The battery door closes the foot of a hand light that has to stand flat. Datum: grip axis, z up from the floor, y along the foot.

- Foot opening: oval, end centres at y ±10.5, radius 22.5.
- Hinge: 2.5 mm pin at y −25, z 3.8, between cheeks at x ±14.2. It must swing 95°.
- Screw: captive M3, head 5.5 × 3, at y 31.5, in a notch 11 wide; its nylon keeper is 4.8 × 0.5. The housing stops the door at z 7.
- Battery tube's mouth: a 45° seat, radius 15.5 at z 7.1 to 14 at z 8.6. A rubber bead, 1.8 × 2.3, seals there from z 6.2.
- Battery holder: rests at z 7.8, pushes down with 23 N, and has rivet ends 1.2 long at y ±8.5.

Gas adds up to 21 N: the vent opens at about 15 kPa, and the tube's mouth has 1,400 mm². IP67, 7 m falls, 10,000 a year.

The door is a stiff lid loaded by about 44 N in service and far more in a fall, so I mould it in PA6-GF30. Its underside is cored to z 4, leaving a 3 mm plate, with 2.2 mm ribs along it in place of a solid lump.

It hinges at its tail, whose edges are rounded by 2.9 mm to swing clear, and narrows to a 10 mm tab at the screw. About 0.4 mm of play all round keeps grit from jamming it.

An oval plug, 13.6 mm in end radius, carries the battery holder at z 7.8 and backs the rubber bead, which sits in a groove round it. Two hollows clear the rivets.

The top face meets the housing at z 7, so the stop, not the screw, sets the bead's squeeze. The screw's head is sunk 1 mm above the floor, and a pocket above it grips the keeper. The door's own underside is at z 0.9, so the light stands on its foot.

The model, in FreeCAD:

```python
"""Door."""

import math

import FreeCAD as App
import Part
from FreeCAD import Vector

SPAN = 10.5
FOOT_R = 25.5
SKIRT_R = 22.5
TUBE_Z = 7.1
HINGE_Y = -25
HINGE_Z = 3.8
PIN_D = 2.5
CHEEK_X = 14.2
DOOR_LOW = 0.9
DOOR_TOP = TUBE_Z - 0.1
PLUG_TOP = 7.8
DOOR_PLAY = 0.4
DOOR_SCREW_Y, DOOR_SEAT, TAB_W, DOOR_RIB_PITCH = 31.5, 4, 10, 6.5
DOOR_TAIL, DOOR_TIP = HINGE_Y - 3, SPAN + FOOT_R - 0.5
SEAL_R = 13.6
SEAL_GROOVE = 2.6
SEAL_Z = 6.2
KEEPER_D = 4.8
KEEPER_Z = 6
COLUMN = 8.5
TAPER = math.tan(math.radians(1))
UP = Vector(0, 0, 1)


def lines(*points):
    """Edges from point to point."""
    return [
        Part.LineSegment(Vector(*a, 0), Vector(*b, 0)).toShape()
        for a, b in zip(points, points[1:])
    ]


def arc(x, y, radius, start, end):
    """A counterclockwise arc about (x, y), in a list of its own."""
    return [Part.ArcOfCircle(Part.Circle(Vector(x, y, 0), UP, radius), start, end).toShape()]


def oval(radius, z, height):
    """A prism on the grip's oval."""
    edges = (
        arc(0, SPAN, radius, 0, math.pi)
        + lines((-radius, SPAN), (-radius, -SPAN))
        + arc(0, -SPAN, radius, math.pi, 2 * math.pi)
        + lines((radius, -SPAN), (radius, SPAN))
    )
    prism = Part.Face(Part.Wire(edges)).extrude(Vector(0, 0, height))
    prism.translate(Vector(0, 0, z))
    return prism


def tailed_oval(radius, waist, neck, tail, tail_x, head=None):
    """The oval's edges between waist and neck, counterclockwise, with a tail below and a head above."""
    low = math.asin((waist + SPAN) / radius)
    high = math.asin((neck - SPAN) / radius)
    waist_x, neck_x = radius * math.cos(low), radius * math.cos(high)
    return (
        lines(
            (-waist_x, waist), (-tail_x, waist), (-tail_x, tail),
            (tail_x, tail), (tail_x, waist), (waist_x, waist),
        )
        + arc(0, -SPAN, radius, low, 0)
        + lines((radius, -SPAN), (radius, SPAN))
        + arc(0, SPAN, radius, 0, high)
        + (head or lines((neck_x, neck), (-neck_x, neck)))
        + arc(0, SPAN, radius, math.pi - high, math.pi)
        + lines((-radius, SPAN), (-radius, -SPAN))
        + arc(0, -SPAN, radius, math.pi, math.pi - low)
    )


def tapered(edges, height):
    """Extrude a counterclockwise outline so that it narrows, with its inner corners rounded."""
    rise = Vector(0, 0, height)
    inset = abs(height) * TAPER
    wedges = []
    for i, edge in enumerate(edges):
        start = edge.valueAt(edge.FirstParameter)
        end = edge.valueAt(edge.LastParameter)
        tangent = edge.tangentAt(edge.FirstParameter)
        inward = Vector(-tangent.y, tangent.x, 0) * inset
        section = Part.Face(Part.makePolygon([start, start + rise, start + rise + inward, start]))
        if isinstance(edge.Curve, Part.Circle):
            angle = math.degrees(edge.LastParameter - edge.FirstParameter)
            wedges.append(section.revolve(edge.Curve.Center, UP, angle))
        else:
            wedges.append(section.extrude(end - start))

        # an inner corner takes a sector of a cone
        previous = edges[i - 1]
        incoming = previous.tangentAt(previous.LastParameter)
        if incoming.cross(tangent).z < -1e-6:
            wedges.append(section.revolve(start, UP, math.degrees(incoming.getAngle(tangent))))
    prism = Part.Face(Part.Wire(edges)).extrude(rise)
    return prism.cut(wedges).Solids[0]


def make_door():
    """Hinged at its tail and screwed at its tab"""
    r, waist = SKIRT_R - 0.1 - DOOR_PLAY, HINGE_Y + 6.5
    tab_x = TAB_W / 2
    neck = SPAN + math.sqrt(r**2 - tab_x**2)
    tab = (
        lines((tab_x, neck), (tab_x, DOOR_TIP - 2))
        + arc(tab_x - 2, DOOR_TIP - 2, 2, 0, math.pi / 2)
        + lines((tab_x - 2, DOOR_TIP), (2 - tab_x, DOOR_TIP))
        + arc(2 - tab_x, DOOR_TIP - 2, 2, math.pi / 2, math.pi)
        + lines((-tab_x, DOOR_TIP - 2), (-tab_x, neck))
    )
    outline = tailed_oval(r, waist, neck, DOOR_TAIL, CHEEK_X - DOOR_PLAY, tab)
    door = tapered(outline, DOOR_LOW - DOOR_TOP)
    door.translate(Vector(0, 0, DOOR_TOP))
    tail_edges = [
        e for e in door.Edges
        if e.BoundBox.XLength > 1 and e.BoundBox.YMax < DOOR_TAIL + 0.2
    ]
    door = door.makeFillet(2.9, tail_edges)  # the tail is rounded to swing

    pocket = tapered(
        tailed_oval(r - 2.5, waist + 2.5, DOOR_SCREW_Y - 5.5, waist - 2, CHEEK_X - 3),
        DOOR_SEAT - DOOR_LOW,
    )
    pocket.translate(Vector(0, 0, DOOR_LOW))
    rib_low = 2.2 / 2
    rib_top = rib_low + (DOOR_SEAT - DOOR_LOW) * TAPER
    for i in range(-2, 3):
        x = i * DOOR_RIB_PITCH
        rib = Part.Face(Part.makePolygon([
            Vector(x - rib_low, -2 * r, DOOR_LOW),
            Vector(x + rib_low, -2 * r, DOOR_LOW),
            Vector(x + rib_top, -2 * r, DOOR_SEAT),
            Vector(x - rib_top, -2 * r, DOOR_SEAT),
            Vector(x - rib_low, -2 * r, DOOR_LOW),
        ]))
        pocket = pocket.cut(rib.extrude(Vector(0, 4 * r, 0)))
    door = door.cut(pocket)

    # the plug that backs the seal and carries the carrier, the seal's groove, and room for the carrier's rivets
    groove_r = SEAL_R + SEAL_GROOVE
    door = door.cut(oval(groove_r, SEAL_Z, DOOR_TOP - SEAL_Z))
    door = door.fuse(oval(SEAL_R, SEAL_Z, PLUG_TOP - SEAL_Z))
    for y in (COLUMN, -COLUMN):
        door = door.cut(Part.makeCone(2.5, 3, 1.5, Vector(0, y, PLUG_TOP - 1.5)))

    # the screw's head below, its keeper above
    profile = [
        (0, 0), (3.1, 0), (3, DOOR_SEAT), (1.6, DOOR_SEAT), (1.6, KEEPER_Z), (KEEPER_D / 2 - 0.05, KEEPER_Z),
        (KEEPER_D / 2 - 0.05, DOOR_TOP - 0.3), (KEEPER_D / 2 + 0.15, DOOR_TOP), (0, DOOR_TOP), (0, 0),
    ]
    screw = Part.Face(Part.makePolygon([Vector(x, DOOR_SCREW_Y, z) for x, z in profile]))
    door = door.cut(screw.revolve(Vector(0, DOOR_SCREW_Y, 0), UP, 360))
    pin = Part.makeCylinder(
        PIN_D / 2 + 0.1, 2 * CHEEK_X, Vector(-CHEEK_X, HINGE_Y, HINGE_Z), Vector(1, 0, 0)
    )
    return door.cut(pin).removeSplitter()


result = make_door()
Part.show(result)
```
